- Inside a turning column, four leads of 2 to 4 mm take up ±170° of twist in a loose coil of six turns. This piece stands still, carries the coil and stops it winding too tight.
- Datum: the upper end of a fixed upright tube, 19 mm outside, 16 mm bore.
- The leads come up the tube. Their plugs, up to 14.5 mm across, pass down it first.
- Coil: mean radius 29.2 to 34.2 mm, starting about 19 mm above the datum and about 95 mm high.
- A clip holds the leads' start at 31.5 mm radius; its M4 screw is 12 mm nearer the axis.
- Column bore: 76.2 mm. A turning floor lies 14 mm below the datum.
- Load: the coil's weight, under 2 N.
- Cleanroom: no abrasion of the leads.
- 150 a year.

The leads creep over this piece at every turn, so it should be smooth and softer than metal. Acetal slides well, and a round piece in this quantity is turned from rod.

A hub slips 12 mm down over the tube and grips it with 0.1 mm of interference, which is enough for so light a load. It ends 2 mm above the turning floor.

The shelf is 74 mm across and 8 mm thick, 1.1 mm clear of the column all round. The drum above it is 52 mm across. At the tightest coil, a 4 mm lead reaches in to 27.2 mm radius, 1.2 mm off the drum. The drum rises 100 mm above the shelf, beside nearly the whole coil.

Inside, the 16 mm throat passes every plug and widens upward, so the leads can bend out. They leave by a milled window, 34 x 24 mm, to the clip. Its screw thread is in the floor, at 19.5 mm radius.

The window's edges are rounded by 1 mm, inside and out. Left sharp, the upright ones would meet the drum's outside at only 49°, where a tight coil can rub on them.

The clip must lie flat. Its foot is 10 mm wide and stands 25° round from the window's middle, so in the drum's wall it reaches 15.3 mm to the side. A lower corner of 5 mm, like the upper ones, would begin at 12 mm and be 1.25 mm high there. So the lower corners are 1.5 mm, cut with a 3 mm cutter that reaches 21 mm in over the shelf; they begin at 15.5 mm, just beyond the foot. Their lowest 0.2 mm is a feather edge, and is scraped off as the edges are rounded.

The part in CadQuery (millimetres):

```python
"""Cable drum. The trunk comes out of its window to a clip on the shelf; the shelf carries the coil, and the drum limits how tight it winds."""

import math
import cadquery as cq

DRILL_POINT = 140
LEAD_IN = 0.5  # chamfer on seats and spigots
LINER_D = 19
LINER_BORE = 16
DRUM_D, DRUM_BORE, DRUM_L, DRUM_HUB_D, DRUM_SEAT, DRUM_TIGHT = 52, 47, 114, 32, 12, 0.1  # stands on the liner, inside the trunk's coil
DRUM_SHELF, DRUM_SHELF_D, DRUM_SHELF_T, DRUM_MOUTH, DRUM_THROAT = 14, 74, 8, 32, (25, 3)
DRUM_WINDOW, DRUM_CLIP_ANGLE = (34, 24, 5, 1.5), 25  # width, height, upper and lower corners; the lower ones clear the clip's foot
WINDOW_ROUND, WINDOW_FEATHER = 1, 0.2  # on all its edges; scraped off the foot of the lower corners
COIL_R = 31.5
COIL_CLIP = dict(d=8, t=1.2, w=10, reach=12, screw=4)


def polar(radius, degrees):
    return radius * math.cos(math.radians(degrees)), radius * math.sin(math.radians(degrees))


def turned(outline):
    """The half section of a round piece, from (diameter, z) corners; a third figure chamfers that corner."""
    corners = []
    for before, here, after in zip([outline[-1], *outline], outline, [*outline[1:], outline[0]]):
        point = cq.Vector(here[0] / 2, here[1])
        if len(here) == 3:
            corners += [point + (cq.Vector(other[0] / 2, other[1]) - point).normalized() * here[2] for other in (before, after)]
        else:
            corners.append(point)
    return [(p.x, p.y) for p in corners]


def revolved(outline):
    return cq.Workplane("XZ").polyline(turned(outline)).close().revolve(360, (0, 0, 0), (0, 1, 0))


def point_of(d):
    return d / 2 / math.tan(math.radians(DRILL_POINT / 2))


CABLE_DRUM = [(LINER_D - DRUM_TIGHT, 0), (LINER_D - DRUM_TIGHT, -DRUM_SEAT, LEAD_IN), (DRUM_HUB_D, -DRUM_SEAT, LEAD_IN), (DRUM_HUB_D, DRUM_SHELF - DRUM_SHELF_T),
              (DRUM_SHELF_D, DRUM_SHELF - DRUM_SHELF_T, LEAD_IN), (DRUM_SHELF_D, DRUM_SHELF, LEAD_IN),
              (DRUM_MOUTH, DRUM_SHELF), DRUM_THROAT,
              (LINER_BORE, DRUM_THROAT[1] - point_of(DRUM_THROAT[0] - LINER_BORE)), (LINER_BORE, 0)]


WALL_FOOT = DRUM_SHELF - DRUM_SHELF_T / 2  # the wall is drawn down into the shelf, and becomes one piece with it
DRUM_WALL = [(DRUM_D, WALL_FOOT), (DRUM_D, DRUM_L, 1), (DRUM_BORE, DRUM_L, LEAD_IN), (DRUM_BORE, WALL_FOOT)]


def drum_window():
    """Drawn a little into the shelf, which takes the feather edge off the lower corners."""
    width, height, upper, lower = DRUM_WINDOW
    return (
        cq.Workplane("YZ")
        .center(0, DRUM_SHELF + (height - WINDOW_FEATHER) / 2)
        .rect(width, height + WINDOW_FEATHER)
        .extrude(DRUM_D)
        .edges("|X and >Z").fillet(upper)
        .edges("|X and <Z").fillet(lower)
    )


def drum_wall():
    """The window's edges are rounded inside and out, so that the coil can't rub on them."""
    return (
        revolved(DRUM_WALL)
        .rotate((0, 0, 0), (0, 0, 1), 180)  # turns the surface's seam away from the window
        .cut(drum_window())
        .edges("not |X")  # all but those that run through the wall
        .filter(lambda e: WALL_FOOT + 1 < e.Center().z < DRUM_SHELF + DRUM_WINDOW[1] + 1)
        .fillet(WINDOW_ROUND)
    )


clip_hole = (
    cq.Workplane("XY", origin=(*polar(COIL_R - COIL_CLIP["reach"], DRUM_CLIP_ANGLE), DRUM_SHELF))
    .circle(4 / 2)
    .extrude(-DRUM_SHELF_T)
)

result = revolved(CABLE_DRUM).union(drum_wall()).cut(clip_hole)
```
